The bright trim round the lens of a small camera. It frames the focus ring, which fingers turn, and the lamp.

Datum: the camera body's centre; x along the body, z up, distances forward.
- The body is an oval bar: half-axes 11.5 mm forward and 15.75 mm up. Front and rear shells meet at its middle plane, and the rear one must lift off with the trim in place.
- Front shell: a 15 mm lens opening on the axis, a 3.5 mm lamp hole at (12.8, −8) and two 1.9 mm holes at (±10.5, 5).
- The lens holder, 14.4 mm across, reaches 11 mm forward.
- Focus ring: 19.5 mm across, its back at 13.4 mm forward; it can screw 0.25 mm further in.
- A microphone hole at (20.5, 6.5) stays open.
- A round neck, 10 mm across and part of the shells, leaves the body straight down below its centre.
- Touched daily.

3,000 a year.

The trim must look like metal, yet follow an oval body closely. I mould it in ABS, which plates well, and chrome it.

It is a 1.1 mm skin whose inside is the body's own oval. Its outline joins a 28.4 mm round about the lens, a 20 mm wide band over the top and a small round about the lamp. All of it ends at least 2 mm ahead of the shells' seam, so the rear shell comes off freely. It also lets the skin leave its mould straight to the front. At the bottom the large round has to clear the neck, which reaches 5 mm forward. A 29.2 mm round would begin 4.9 mm forward there and overlap the neck by 0.1 mm; 28.4 mm leaves almost 0.5 mm between them.

Round the lens a cone rises to 12.9 mm, about 20 mm wide at its face, and frames the focus ring. The ring turns 0.5 mm in front, or 0.25 mm when screwed fully in. A solid cone would be up to 4 mm deep above and below the lens against the skin's 1.1 mm, so it would sink as it cools, and chrome shows every sink. I hollow it with a round recess from behind, up to 11.8 mm forward, 18.2 mm across at its floor and widening backward at the cone's own 12 degrees; that leaves walls of about 1.1 mm.

Two 1.8 mm pegs enter the shell's holes and place the trim while its glue sets. The lens opening is 14.8 mm across, with slight draft, and clears the holder, which ends 0.8 mm behind it.

The model, in build123d:

```python
"""Bezel. The origin is the camera body's centre; forward is -y."""

from functools import cache
from math import radians, tan
from build123d import *

CUT, KEEP = Mode.SUBTRACT, Mode.INTERSECT
DRAFT = 0.7
SLOPE = tan(radians(DRAFT))
OVAL_Y = 11.5
OVAL_Z = 15.75
SHELL_L = 48
LENS_HOLE_D = 15
BEZEL_R, BEZEL_T, BEZEL_BACK, BEZEL_SEAT, PEG_AT, PEG_D = 14.2, 1.1, -2, -12.9, (10.5, 5), 1.8  # the round clears the neck
RECESS_D = 18.2  # at its floor
RING_D = (19.5, 17)
LED_AT = (12.8, -8)
LED_HOLE_D = 3.5


def outline(plane, corners):
    """A face through corners (u, v) or (u, v, radius)."""
    with BuildSketch(plane) as sketch:
        Polygon(*[c[:2] for c in corners], align=None)
        for u, v, radius in (c for c in corners if len(c) == 3):
            fillet(sketch.vertices().sort_by_distance((u, v, 0))[0], radius)
    face = sketch.sketch.face()
    return face if face.normal_at().dot(plane.z_dir) > 0 else -face


def rectangle(u, v, radius=0):
    return [(a, b, radius) if radius else (a, b) for a, b in ((u[0], v[0]), (u[1], v[0]), (u[1], v[1]), (u[0], v[1]))]


def both(size, middle=0):
    return middle - size / 2, middle + size / 2


def prism(corners, start, end, plane=Plane.XY, taper=0, mode=Mode.ADD):
    """The outline from start to end along the plane's normal; taper narrows it toward end."""
    face = outline(plane.offset(start), corners)
    return extrude(face if end > start else -face, abs(end - start), taper=taper, mode=mode)


def rod(d, start, end, at=(0, 0), plane=Plane.XY, taper=0, mode=Mode.ADD):
    """A round from start to end along the plane's normal; taper narrows it toward end."""
    length = abs(end - start)
    way = Plane(plane.from_local_coords((*at, start)), z_dir=plane.z_dir * (1 if end > start else -1))
    narrow = d / 2 - length * tan(radians(taper))
    return add(Solid.make_cone(d / 2, narrow, length, way) if taper else Solid.make_cylinder(d / 2, length, way), mode=mode)


@cache
def oval_bar(inset, length):
    """The camera's oval section, set in by inset, along x; both ends have draft away from y = 0."""
    run = 20 * SLOPE
    with BuildPart() as part:
        with BuildSketch(Plane.YZ):
            Ellipse(OVAL_Y - inset, OVAL_Z - inset)
        extrude(amount=length, both=True)
        prism([(length / 2, 0), (length / 2 - run, 20), (run - length / 2, 20), (-length / 2, 0), (run - length / 2, -20), (length / 2 - run, -20)], -20, 20, mode=KEEP)
    return part.part


front = -BEZEL_SEAT + 1
with BuildPart() as shield:
    rod(2 * BEZEL_R, -BEZEL_BACK, front, (0, 0.3), Plane.XZ, DRAFT)
    prism(rectangle(both(20), (0, OVAL_Z + 3)), -BEZEL_BACK, front, Plane.XZ, DRAFT)
    rod(8.2, -BEZEL_BACK, front, LED_AT, Plane.XZ, DRAFT)
with BuildPart() as part:
    add(oval_bar(-BEZEL_T, SHELL_L))
    add(shield.part, mode=KEEP)
    rod(RING_D[0] + 3, 7, -BEZEL_SEAT, plane=Plane.XZ, taper=12)
    add(oval_bar(0, SHELL_L), mode=CUT)
    rod(RECESS_D, -BEZEL_SEAT - BEZEL_T, 7, plane=Plane.XZ, taper=-12, mode=CUT)  # hollows the cone from behind, against sinks
    for s in (1, -1):
        rod(PEG_D, OVAL_Y - 0.1, OVAL_Y - 2.6, (s * PEG_AT[0], PEG_AT[1]), Plane.XZ)
    rod(LENS_HOLE_D, 5, front, plane=Plane.XZ, taper=DRAFT, mode=CUT)
    rod(LED_HOLE_D, 5, front, LED_AT, Plane.XZ, mode=CUT)

result = part.part
```
